The feed cable of a power strip lies over a saddle, and this part presses it down so that a tug does not reach the terminals. Heights are from the saddle's crest.

- Cable: round, sheath 5 to 10 mm.
- Two bosses for 2.9 × 16 mm pan-head screws stand 23 mm apart across the cable; their tops are at 9 mm.
- The channel for the cable is 16.6 mm wide.
- The underside of the shut lid is at 20.4 mm; screw heads are 2.4 mm high.
- The electrician tightens it with a screwdriver.
- It lies beside mains terminals, so it must be flame-retardant.
- Quantity: 10,000 a year.

The lid sets the height. With a 10 mm cable and 2.4 mm screw heads, 20.4 − 10 − 2.4 = 8 mm is left for the clamp. This is divided into a 3 mm bar and 5 mm teeth. Screwed right down on the bosses, the teeth stop 9 − 5 = 4 mm above the saddle, so a 5 mm cable is still squeezed.

There are two teeth, 4.4 mm apart, one on each side of the crest. They bend the sheath over the saddle instead of only pinching it. They are 15.6 mm long, to fit the channel, and also act as ribs that stiffen the bar between its screws.

The bar is 30.5 × 7.5 mm with round ends and two 3.2 mm holes. Glass-filled PA6 V0 resists creep under the screws better than an unfilled plastic. All features face one way, so a straight-pull mould makes it.

CAD program (CadQuery, mm):

```python
"""Cord clamp, teeth down, with x along the cable.

z = 0 is the underside of the bar, which is 9 mm above the saddle's crest when screwed right down.
"""

import cadquery as cq

SCREW_HOLE = 3.2
CLAMP_Y = 11.5
CLAMP_T = 3
CLAMP_W = 7.5
TOOTH_H = 5
LATCH_Y = 8
NOTCH_Y = LATCH_Y + 0.3


clamp = (
    cq.Workplane("XY")
    .slot2D(2 * CLAMP_Y + CLAMP_W, CLAMP_W, 90)
    .pushPoints([(0, -CLAMP_Y), (0, CLAMP_Y)])
    .circle(SCREW_HOLE / 2)
    .extrude(CLAMP_T)
)

# two teeth bend the sheath over the saddle
teeth = (
    cq.Workplane("XY")
    .workplane(invert=True)
    .pushPoints([(-2.2, 0), (2.2, 0)])
    .rect(2 * 0.9, 2 * (NOTCH_Y - 0.5))
    .extrude(TOOTH_H, taper=4)
)

result = clamp.union(teeth)
```
